Inside the sealed drive of a pool robot, this gear brings a motor's 7,500 rpm down to 2,500 rpm at the pump, in both directions, with 0.09 N m at its own shaft and 0.17 N m at the peak. It meets an 18-tooth brass pinion, module 0.7 with 20° flanks, on a centre distance of 25.3 mm; the pinion covers 0.5 to 7.5 mm below a 9 mm collar on the pump shaft. Under that collar the shaft is 8 mm, knurled to 8.2 mm from 1 to 7 mm down, and a bearing begins 7.5 mm down; it is dry but warm there, near 55 °C, and 30,000 are needed a year.

Three to one on 18 teeth gives 54 teeth and a 37.8 mm pitch circle. The peak tooth force is 0.17 / 0.0189 = 9 N. Over a 6 mm face that bends the tooth with about 9 / (6 x 0.7 x 0.41) = 5 MPa, which suits moulded acetal, and acetal runs well on brass.

The nominal centre distance would be 25.2 mm. The extra 0.1 mm, with teeth thinned by 0.08 mm, leaves room for the plastic to swell when warm.

A full disc would shrink unevenly and pull the teeth out of round. So both sides are recessed to a web 2.4 mm thick, between a narrow rim and a 13 mm hub. The hub is 7 mm long, 1 mm more than the teeth, and is pressed up to the collar, which sets the height and leaves 0.5 mm over the bearing. The knurl bites into the plain 8 mm bore and carries the torque, so no key is needed.

The model, in build123d:

```python
"""Gear, on the pump shaft's axis Z. Heights are the robot's: the collar's underside is at Z = 107.5, and down is toward -Z."""

import math
from build123d import *

DRAFT = 1
MODULE = 0.7
GEAR_TEETH = 54
BACKLASH = 0.08
TEETH_Z = 100.5
TEETH_W = 6
GEAR_SEAT_D = 8
GEAR_TOP = 107.5


def turned(profile):
    """A solid of revolution about Z, from its (radius, height) outline."""
    return Solid.revolve(Face(Wire.make_polygon([(r, 0, z) for r, z in profile])), 360, Axis.Z)


def post(d, z0, z1, draft=DRAFT):
    """A round post or hole that is d across at z0 and narrows toward z1."""
    return turned([(0, z0), (d / 2, z0), (d / 2 - abs(z1 - z0) * math.tan(math.radians(draft)), z1), (0, z1)])


def involute_gear(teeth):
    """The outline of a 20 degree spur gear, with a tooth on +X."""
    pitch = MODULE * teeth / 2
    base, root, tip = pitch * math.cos(math.radians(20)), pitch - 1.25 * MODULE, pitch + MODULE
    involute = lambda r: math.tan(a := math.acos(min(base / r, 1))) - a
    half = lambda r: (math.pi * MODULE / 2 - BACKLASH) / (2 * pitch) + involute(pitch) - involute(r)
    at = lambda r, angle: (r * math.cos(angle), r * math.sin(angle))
    start, step, edges = max(base, root), 2 * math.pi / teeth, []
    for k in range(teeth):
        for side in (-1, 1):
            flank = [at(r, k * step + side * half(r)) for r in (start, (start + tip) / 2, tip)]
            edges.append(Edge.make_three_point_arc(*flank))
            if start > root:
                edges.append(Edge.make_line(at(root, k * step + side * half(root)), flank[0]))
        edges.append(Edge.make_line(at(tip, k * step - half(tip)), at(tip, k * step + half(tip))))
        edges.append(Edge.make_line(at(root, k * step + half(root)), at(root, (k + 1) * step - half(root))))
    return Face(Wire(edges))


low, high, rim = TEETH_Z, GEAR_TOP, MODULE * GEAR_TEETH / 2 - 3
bore, middle = GEAR_SEAT_D / 2, TEETH_Z + TEETH_W / 2
with BuildPart() as gear:
    extrude(Pos(0, 0, TEETH_Z) * involute_gear(GEAR_TEETH), TEETH_W, dir=(0, 0, 1))
    add([post(2 * rim, TEETH_Z, middle - 1.2, 3), post(2 * rim, TEETH_Z + TEETH_W, middle + 1.2, 3)], mode=Mode.SUBTRACT)
    # The hub is pressed over the shaft's knurl, up to its collar.
    add(turned([(0, low), (bore + 2.4, low), (bore + 2.5, middle), (bore + 2.4, high), (0, high)]))
    add(turned([(0, low), (bore + 0.15, low), (bore, low + 0.4), (bore, high - 0.4), (bore + 0.15, high), (0, high)]), mode=Mode.SUBTRACT)

result = gear.part
```
